Design the weatherproof outside of a 12 kV line insulator. It carries no pull, but it must keep water off the core and give at least 372 mm of surface path between bare metal, with 160 mm straight through air.

The core is finished when you get it. Measured from the middle of the gap between its steel ends, a 16 mm glass-fibre rod is bare for 51 mm each way. There the steel barrels begin, each with a rounded lip 28 mm across and 3.8 mm long that slopes down to 24 mm within another 2 mm. From 7 mm past each mouth the barrel has eight flats, 23 mm apart. Leave the steel bare beyond 110 mm from the middle.

Whatever you cover, cover by at least 3 mm, the very end edges aside, and stay within 100 mm across. The unit hangs upright or lies level, in very heavy pollution and rain, from -60 to +50 °C. We make 20,000 a year.

Silicone stays flexible at -60 °C and repels water on a dirty surface. I inject it round the primed core, so it bonds to rod and steel with no separate seal. The mould splits along the axis.

A 22 mm sheath puts 3 mm over the rod. Three sheds, 90, 80 and 90 mm across at 28 mm pitch, bring the surface path to about 383 mm; with all three at 80 mm it would be about 363, too short. Each shed thins from 5.5 mm at the root to 1.8 at the rim, which helps it out of the mould, and 3 mm radii round the roots.

Bulges 39 mm across keep 3 mm of rubber over the steel lips, and the rubber behind the lips keys the housing in place. From there 30 mm cuffs run on to 48 mm past each mouth. The housing is 198 mm long, which is also the straight distance between bare metal.

CAD program (CadQuery, mm):

```python
"""Housing."""

from math import cos, pi, sin, sqrt
import cadquery as cq

HOUSING_L, SHEATH_D, CUFF_D, CUFF_EDGE_R = 198, 22, 30, 1.5
BULGE_D, BULGE_AT, BULGE_R, BULGE_BLEND_R = 39, 59, 13, 15
SHED_DS, SHED_PITCH = (90, 80, 90), 28
SHED_ROOT_T, SHED_RIM_T, SHED_ROOT_R, SHED_RIM_R = 5.5, 1.8, 3, 0.8
SHEDS_TO = 36  # on the plain sheath, between the outer sheds and the bulges
ROD_D, MOUTH_GAP = 16, 102
LIP_D, LIP_L, LIP_R, LIP_SLOPE_L = 28, 3.8, 2.5, 2  # rounded lip that lowers the field
BARREL_D, CRIMP_AF, CRIMP_JAWS = 24, 23, 8
BALL_CRIMP_TO = 51
CRIMP_FROM = 7  # the lip stays uncrimped


def bulge_blend(r, side):
    """Where the blend between the bulge and a cylinder of radius r touches the cylinder and the bulge."""
    reach = BULGE_R + BULGE_BLEND_R
    dx = r + BULGE_BLEND_R - (BULGE_D / 2 - BULGE_R)
    dy = side * sqrt(reach**2 - dx**2)
    on_cylinder = (r, BULGE_AT + dy)
    on_bulge = (BULGE_D / 2 - BULGE_R + dx * BULGE_R / reach, BULGE_AT + dy * BULGE_R / reach)
    return on_cylinder, on_bulge


def barrel_section():
    """Half section of a barrel with the lip at its mouth."""
    return (
        cq.Sketch()
        .polygon([(0, 0), (LIP_D / 2, 0), (LIP_D / 2, LIP_L), (BARREL_D / 2, LIP_L + LIP_SLOPE_L),
                  (BARREL_D / 2, BALL_CRIMP_TO), (0, BALL_CRIMP_TO), (0, 0)])
        .vertices()
        .filter(lambda v: v.Center().x > BARREL_D / 2 - 1 and v.Center().y < CRIMP_FROM)
        .fillet(LIP_R)
        .reset()
    )


def crimped_barrel():
    """The barrel with the flats left by the jaws, without its bore."""
    barrel = cq.Workplane("XZ").placeSketch(barrel_section()).revolve(360, (0, 0), (0, 1))
    corner_r = CRIMP_AF / 2 / cos(pi / CRIMP_JAWS)
    angles = [(2 * i + 1) * pi / CRIMP_JAWS for i in range(CRIMP_JAWS)]
    jaws = (
        cq.Workplane("XY", origin=(0, 0, CRIMP_FROM))
        .circle(LIP_D / 2)
        .polyline([(corner_r * cos(a), corner_r * sin(a)) for a in angles])
        .close()
        .extrude(BALL_CRIMP_TO - CRIMP_FROM)
    )
    return barrel.cut(jaws)


def shed_section():
    """Half section of the sheath between the bulges, with its sheds."""
    points = [(ROD_D / 2, -SHEDS_TO), (SHEATH_D / 2, -SHEDS_TO)]
    for k, d in enumerate(SHED_DS, -1):
        z = k * SHED_PITCH
        points += [(SHEATH_D / 2, z - SHED_ROOT_T / 2), (d / 2, z - SHED_RIM_T / 2),
                   (d / 2, z + SHED_RIM_T / 2), (SHEATH_D / 2, z + SHED_ROOT_T / 2)]
    points += [(SHEATH_D / 2, SHEDS_TO), (ROD_D / 2, SHEDS_TO)]
    return (
        cq.Sketch()
        .polygon([*points, points[0]])
        .vertices()
        .filter(lambda v: abs(v.Center().x - SHEATH_D / 2) < 0.001 and abs(v.Center().y) < SHEDS_TO - 1)
        .fillet(SHED_ROOT_R)
        .reset()
        .vertices()
        .filter(lambda v: v.Center().x > min(SHED_DS) / 2 - 1)
        .fillet(SHED_RIM_R)
        .reset()
    )


sheath_end, bulge_start = bulge_blend(SHEATH_D / 2, -1)
cuff_start, bulge_end = bulge_blend(CUFF_D / 2, 1)

housing_end = (
    cq.Workplane("XZ")
    .moveTo(ROD_D / 2, SHEDS_TO)
    .lineTo(SHEATH_D / 2, SHEDS_TO)
    .lineTo(*sheath_end)
    .tangentArcPoint(bulge_start, relative=False)
    .tangentArcPoint(bulge_end, relative=False)  # bulge over the lip
    .tangentArcPoint(cuff_start, relative=False)
    .lineTo(CUFF_D / 2, HOUSING_L / 2 - CUFF_EDGE_R)  # cuff
    .tangentArcPoint((CUFF_D / 2 - CUFF_EDGE_R, HOUSING_L / 2), relative=False)
    .lineTo(ROD_D / 2, HOUSING_L / 2)
    .close()
    .revolve(360, (0, 0), (0, 1))
)

housing = (
    cq.Workplane("XZ")
    .placeSketch(shed_section())
    .revolve(360, (0, 0), (0, 1))
    .union(housing_end)
    .union(housing_end.mirror("XY"))
)

# Both barrels are alike under the cuffs; the film of rubber that creeps into their mouths is left out
barrel = crimped_barrel().translate((0, 0, MOUTH_GAP / 2))
result = housing.cut(barrel).cut(barrel.mirror("XY"))
```
